- Purpose: backs up the push buttons in the plastic end panels of a warehouse robot, so that a hard push does not bend the panel.
- Four places, one design wanted for all. Button heights above the steel base plate: 85 mm (emergency stop), 68 mm (two places, one an emergency stop), and 62 and 96 mm together in one place.
- Buttons: 22 mm threaded barrels pass from the panel into contact blocks behind, which have a 30 mm round front.
- Panel: 3 mm thick, upright; its back touches the post.
- Load: 300 N straight in, on an emergency stop.
- Foot: the base plate is 5 mm steel and can be slotted.
- 2,000 a year.

One part for four places asks for an opening that suits every height. An upright slot 24 mm wide, with its end centres 62 and 96 mm above the base, takes any of the barrels. The contact block's 30 mm front still bears on 3 mm of steel at each side.

The post is a cantilever, 50 mm wide and 118 mm high, laser-cut from 5 mm S355. A push of 300 N at 85 mm gives 25.5 Nm at the foot. On a section modulus of 50 × 5²/6 = 208 mm³ that is 122 MPa. A 3 mm plate would reach 340 MPa, close to yield.

Beside the slot only 26 mm of width is left, but the lever is shorter there, and the stress stays near 72 MPa.

A 20 mm tenon drops into a slot in the base plate. It sets place and direction for welding without a jig. At 4 mm deep it does not hold the post upright; a square against the plate does that while it is tacked.

The model, in FreeCAD:

```python
"""Button post. Stands behind a button and takes its push; the slot suits both ends of the robot.

Drawn upright in (x, y), with y = 0 on the ground, 30 mm below the top of the base plate.
"""

import FreeCAD as App
import Part
from FreeCAD import Vector

RELEASE_Z, POWER_Z = 92, 126  # brake release and power button, together in one place; heights above the ground
BUTTON_POST = (50, 148, 5)
BUTTON_SLOT = 24
BASE_Z, BASE_T = 25, 5
FLOOR = BASE_Z + BASE_T
TENON = 20


def tenons(places, z, depth, thickness):
    """Returns tenons below height z, one for each place."""
    return [Part.makeBox(TENON, depth, thickness, Vector(x - TENON / 2, z - depth, 0)) for x in places]


width, top, thickness = BUTTON_POST
post = Part.makeBox(width, top - FLOOR, thickness, Vector(-width / 2, FLOOR, 0))
corners = [
    e for e in post.Edges
    if abs(e.CenterOfMass.y - top) < 0.01 and abs(e.CenterOfMass.z - thickness / 2) < 0.01
]
post = post.makeFillet(6, corners)
post = post.multiFuse(tenons([0], FLOOR, BASE_T - 1, thickness))

r = BUTTON_SLOT / 2
slot = Part.Wire([
    Part.Arc(Vector(r, POWER_Z, 0), Vector(0, POWER_Z + r, 0), Vector(-r, POWER_Z, 0)).toShape(),
    Part.LineSegment(Vector(-r, POWER_Z, 0), Vector(-r, RELEASE_Z, 0)).toShape(),
    Part.Arc(Vector(-r, RELEASE_Z, 0), Vector(0, RELEASE_Z - r, 0), Vector(r, RELEASE_Z, 0)).toShape(),
    Part.LineSegment(Vector(r, RELEASE_Z, 0), Vector(r, POWER_Z, 0)).toShape(),
])
post = post.cut(Part.Face(slot).extrude(Vector(0, 0, thickness)))

result = post.removeSplitter()
Part.show(result)
```
